This part is the floor of a small racing quadcopter and carries its motors. Datum: plate centre, x across, y toward the nose.

- Four motors at x ±59.1, y ±46.2 mm, on M2 screws, opposite ones 9 to 12 mm apart; a 4 mm shaft clip sits below each. Thrust is 3.3 N each, square to the plate.
- Posts 5 mm across, threaded M3, at (±13.4, ±49.2) and (±17.3, 20.7); screw heads are 5.7 mm across.
- Circuit boards: M3 on 30.5 x 30.5 mm, centred.
- A 1 mm camera plate leans back 21° and enters 1.2 mm deep with two square-edged tabs, x 4.9 to 14.5 mm each side. Centre it within 0.1 mm and stop it at y 45.7.
- Either end may become the nose.
- Motor wires need tying down.
- It must not conduct, must be light, and must survive knocks.
- Space: 160 x 125 mm. Quantity: 3,000 a year.

Non-conducting, light and tough points to woven glass-epoxy, FR4. I rout it from 2 mm sheet, with the arms and body in one piece, so there are no arm joints to work loose.

Each arm grows from 11 mm at the neck to about 13.6 mm at the body, 41 mm from the motor axis. Thrust gives 3.3 x 41 / (13.6 x 2² / 6) = 15 MPa against 300 MPa, which leaves the rest for knocks. Radii of 6 and 11 mm blend the roots.

Four radial slots on each pad cover the 9 to 12 mm patterns around a 4.5 mm clip hole. The webs beside the wider slots are only 0.75 mm. A 3 mm hole in each arm takes a wire tie.

The tab slots are 10.2 x 2 mm, with reliefs across their ends because a router cannot cut square corners. They stop 1.3 mm short of the post holes. Slots and post holes repeat at both ends, so either can lead. Five windows save mass along the centre line.

The part in build123d (millimetres):

```python
"""Main plate."""

from math import cos, radians, sin, tan
from build123d import *

MAIN_T = 2
MOTOR_DIAGONAL = 150
DIAGONAL_ANGLE = 38  # from the cross axis
MOTOR_X = MOTOR_DIAGONAL / 2 * cos(radians(DIAGONAL_ANGLE))
MOTOR_Y = MOTOR_DIAGONAL / 2 * sin(radians(DIAGONAL_ANGLE))
BODY_L = 109.5
WAIST_W = 40.5
NOSE_W = 35
NOSE_RAKE = 10.5
NOSE_TIP_R = 10
NOSE_CORNER_R = 1.5
NOSE_CORNER_Y = BODY_L / 2 - NOSE_W / 2 * tan(radians(NOSE_RAKE))
WAIST_L = 52  # parallel part of the main plate's body
ARM_SWEEP = 20
ARM_TAPER = 2.3  # each flank
ARM_L = 48  # to its end inside the body
NECK_AT = 9.3
NECK_W = 11
NECK_R = 5
SHOULDER_AT = 5.2
SHOULDER_R = 2
PAD_W = 18.3
PAD_END = 9.1
PAD_CORNER_R = 10.1  # the pad's outer corners are clipped about the rotor axis
PAD_BLEND_R = 3
ROOT_OUTER_R = 6
ROOT_INNER_R = 11
ARM_HOLE_D = 3
ARM_HOLE_AT = 21
SHAFT_HOLE_D = 4.5
MOTOR_PITCH_MIN, MOTOR_PITCH_MAX = 9, 12
MOTOR_SLOT_W = 2.2  # M2
MOTOR_WIDE_SLOT_W = 3  # one pair, on the opposite hand left and right
MOTOR_SLOT_TURN = 45  # from the arm's axis
WINDOW_R = 2
WINDOWS = [(0, 25.5, 16.5), (17.25, 16.2, 13), (30.75, 14.4, 9.5)]  # y, width, length; mirrored fore and aft
TIE_SLOT_Y, TIE_SLOT_L, TIE_SLOT_W = 42, 11, 2
BOARD_PITCH = 30.5  # flight controller pattern, 30.5 x 30.5, M3
M3_CLEAR_D = 3.2
END_POST_X, END_POST_Y = 13.4, 49.2  # screw head and standoff bear on whole laminate, clear of the tab slot
MID_POST_X, MID_POST_Y = 17.3, 20.7
TAB_X = 9.5
TAB_SLOT_L, TAB_SLOT_W = 10.2, 2
TAB_RELIEF_W, TAB_RELIEF_L = 2, 3.2  # across each end of a slot, so that a square tab seats; cut short of the screw heads
TAB_SLOT_Y = 44.7
QUADRANTS = [(1, 1), (-1, 1), (-1, -1), (1, -1)]


def arm_place(side, end):
    """On the rotor axis, x outward along the arm."""
    return Location((side * MOTOR_X, end * MOTOR_Y), 90 - side * (90 - end * ARM_SWEEP))


def seat_place(side, end):
    """On the rotor axis, x along the two wide slots."""
    return arm_place(side, end) * Rot(Z=-side * MOTOR_SLOT_TURN)


def corners_near(sketch, x, y):
    """The vertex nearest to (x, y) in each quadrant."""
    return [sketch.vertices().sort_by_distance((side * x, end * y, 0))[0] for side, end in QUADRANTS]


def arm_sketch():
    slope = tan(radians(ARM_TAPER))
    root = (-ARM_L, NECK_W / 2 + (ARM_L - NECK_AT) * slope)
    neck = (-NECK_AT, NECK_W / 2)
    shoulder = (-SHOULDER_AT, PAD_W / 2)
    tip = (PAD_END, PAD_W / 2 - (SHOULDER_AT + PAD_END) * slope)
    with BuildSketch() as arm:
        flank = [tip, shoulder, neck, root]
        Polygon(*flank, *[(x, -y) for x, y in reversed(flank)], align=None)
        with BuildSketch(mode=Mode.SUBTRACT):
            Rectangle(PAD_END, 2 * PAD_W, align=(Align.MIN, Align.CENTER))
            Circle(PAD_CORNER_R, mode=Mode.SUBTRACT)
        fillet(arm.vertices().filter_by_position(Axis.X, 1, PAD_END + 1), PAD_BLEND_R)
        fillet(arm.vertices().filter_by(lambda v: abs(v.X + SHOULDER_AT) < 0.01), SHOULDER_R)
        fillet(arm.vertices().filter_by(lambda v: abs(v.X + NECK_AT) < 0.01), NECK_R)
    return arm.sketch


def motor_seat_sketch():
    middle, travel = (MOTOR_PITCH_MAX + MOTOR_PITCH_MIN) / 4, (MOTOR_PITCH_MAX - MOTOR_PITCH_MIN) / 2
    with BuildSketch() as seat:
        Circle(SHAFT_HOLE_D / 2)
        with PolarLocations(middle, 2):
            SlotCenterToCenter(travel, MOTOR_WIDE_SLOT_W)
        with PolarLocations(middle, 2, start_angle=90):
            SlotCenterToCenter(travel, MOTOR_SLOT_W)
    return seat.sketch


def tab_slot_sketch():
    between_reliefs = TAB_SLOT_L - TAB_RELIEF_W
    with BuildSketch() as slot:
        Rectangle(between_reliefs, TAB_SLOT_W)
        with GridLocations(between_reliefs, 0, 2, 1):
            SlotOverall(TAB_RELIEF_L, TAB_RELIEF_W, rotation=90)
    return slot.sketch


arm, seat, tab_slot = arm_sketch(), motor_seat_sketch(), tab_slot_sketch()
with BuildPart() as plate:
    with BuildSketch() as outline:
        flank = [(NOSE_W / 2, -NOSE_CORNER_Y), (WAIST_W / 2, -WAIST_L / 2), (WAIST_W / 2, WAIST_L / 2), (NOSE_W / 2, NOSE_CORNER_Y), (0, BODY_L / 2)]
        Polygon(*flank, *[(-x, -y) for x, y in flank], align=None)
        with Locations(*[arm_place(*q) for q in QUADRANTS]):
            add(arm)
        fillet(corners_near(outline, WAIST_W / 2, WAIST_L / 2), ROOT_INNER_R)
        fillet(corners_near(outline, NOSE_W / 2, TAB_SLOT_Y - ROOT_OUTER_R), ROOT_OUTER_R)
        fillet(corners_near(outline, NOSE_W / 2, NOSE_CORNER_Y), NOSE_CORNER_R)
        fillet(outline.vertices().filter_by_position(Axis.X, -1, 1), NOSE_TIP_R)
    extrude(amount=MAIN_T)
    with BuildSketch():
        for y, width, length in WINDOWS:
            with Locations(*{(0, y), (0, -y)}):
                RectangleRounded(width, length, WINDOW_R)
        with GridLocations(0, 2 * TIE_SLOT_Y, 1, 2):
            SlotOverall(TIE_SLOT_L, TIE_SLOT_W, rotation=90)
        with GridLocations(2 * TAB_X, 2 * TAB_SLOT_Y, 2, 2):
            add(tab_slot)
        with Locations(*[seat_place(*q) for q in QUADRANTS]):
            add(seat)
    extrude(amount=MAIN_T, mode=Mode.SUBTRACT)
    for pitch_x, pitch_y in ((2 * END_POST_X, 2 * END_POST_Y), (2 * MID_POST_X, 2 * MID_POST_Y), (BOARD_PITCH, BOARD_PITCH)):
        with GridLocations(pitch_x, pitch_y, 2, 2):
            Hole(M3_CLEAR_D / 2)
    with Locations(*[arm_place(*q) * Pos(-ARM_HOLE_AT, 0) for q in QUADRANTS]):
        Hole(ARM_HOLE_D / 2)

result = plate.part
```
